Inside a microscope eyepiece, a stack of spacer sleeve and field lens has to be clamped from the open end of the barrel. This is the piece that does it. Datum: the field lens's outer rim face. The lens is 20 mm across; its rim is flat from 17.8 mm diameter outwards, and inside that the glass bulges about 1.1 mm towards you. All the light through the bulge is needed.

The aluminium barrel has a 20 mm bore that ends 0.5 mm beyond the datum, then an M21 x 1 thread as far as its end at 6.5 mm. Nothing may stick out of the barrel. Fitters tighten the stack by hand and must be able to undo it for cleaning. Stray reflections spoil the image. 20,000 a year.

A threaded ring clamps the stack and comes out again. Its bore is 18 mm, just outside the 17.8 mm bulge, so it takes no light and touches only the flat rim.

The barrel's thread stops 0.5 mm short of the lens, so the ring's front end is turned down to 19.7 mm over 1.5 mm. That nose enters the 20 mm bore and bears on a band 0.85 mm wide; a full thread there would jam before it reached the glass. Behind it are 4.5 mm of M21 x 1. The ring is 6 mm long and ends 0.5 mm inside the barrel.

A slot 1.5 mm wide and 1 mm deep across the outer end takes a flat two-pronged key. I turn the ring from aluminium tube, which already has the bore and saves drilling it out, and anodise it black against reflections.

The model, in CadQuery:

```python
"""Lens ring."""

import cadquery as cq

RING_L = 6

result = (
    cq.Workplane("XY", origin=(0, 0, -RING_L))
    .circle(21 / 2)
    .extrude(RING_L - 1.5)
    .faces(">Z")
    .workplane()
    .circle(19.7 / 2)
    .extrude(1.5)
    .faces(">Z")
    .workplane()
    .hole(18)
)

slot = cq.Workplane("XY", origin=(0, 0, -RING_L)).box(24, 1.5, 1, centered=(True, True, False))
result = result.cut(slot)
```
